An objective lens in a rifle telescope has to be held down on its shoulder from the front. The lens is 31 mm across and clear to 28.5 mm, with a flat land between. Its housing has an M33 × 0.75 internal thread that begins 1 mm ahead of this land and ends 6 mm ahead of it; the housing's rim is 9 mm ahead. From the thread to 0.5 mm behind the land, where the lens's own bore begins, the housing is relieved to 33.2 mm. Light enters up to 3.3 degrees off the axis. Recoil throws the lens against this part with about 135 N, and it must come out again for service. We need 6,000 a year.

A threaded ring presses evenly on the whole land and unscrews again. I turn it from 6061-T6 tube and anodise it black. At 5.5 mm long it engages 4.5 mm of thread, far more than 135 N needs, and its front end stays 0.5 mm inside the housing's thread.

The end on the glass is open to 28.5 mm, so it covers the 1.25 mm land and no more. Slanted light needs more room further forward: at the ring's front, 28.5 + 2 × 5.5 × tan 3.3° = 29.1 mm. So the front 3 mm opens to 30 mm. The narrow part, 2.5 mm long, still clips 0.14 mm of the beam's edge at the limit of the field, which I accept.

Two notches across the front face, 1.5 mm wide and 1 mm deep, take a spanner. The leading end is chamfered to start the fine thread, and at 32 mm it still covers the lens's full land.

The part in CadQuery (millimetres):

```python
"""Objective ring. z runs back from its notched front face to the lens's land at z = 5.5."""

import cadquery as cq

FINE = 0.75
APERTURE = 28.5
MOUTH_D = 33
NOTCH = 1.5
NOTCH_DEPTH = 1
OBJECTIVE_RING = (MOUTH_D, FINE, [(30, 0), (30, 3), (APERTURE, 3), (APERTURE, 5.5)])


def half_section(outside, inside):
    """The face that revolves about Z into a turned piece."""
    corners = [(d / 2, z) for d, z in outside + inside[::-1]]
    return cq.Workplane("XZ").polyline(corners).close()


def ring_outside(d, pitch, bore):
    length = bore[-1][1]
    return [(d, 0), (d, length - 0.7 * pitch), (d - 1.4 * pitch, length)]


def make_ring(d, pitch, bore):
    notch = cq.Workplane("XY").box(d + 2, NOTCH, NOTCH_DEPTH, centered=(True, True, False))
    return (
        half_section(ring_outside(d, pitch, bore), bore)
        .revolve(360, (0, 0, 0), (0, 1, 0))
        .cut(notch)
    )


result = make_ring(*OBJECTIVE_RING)
```
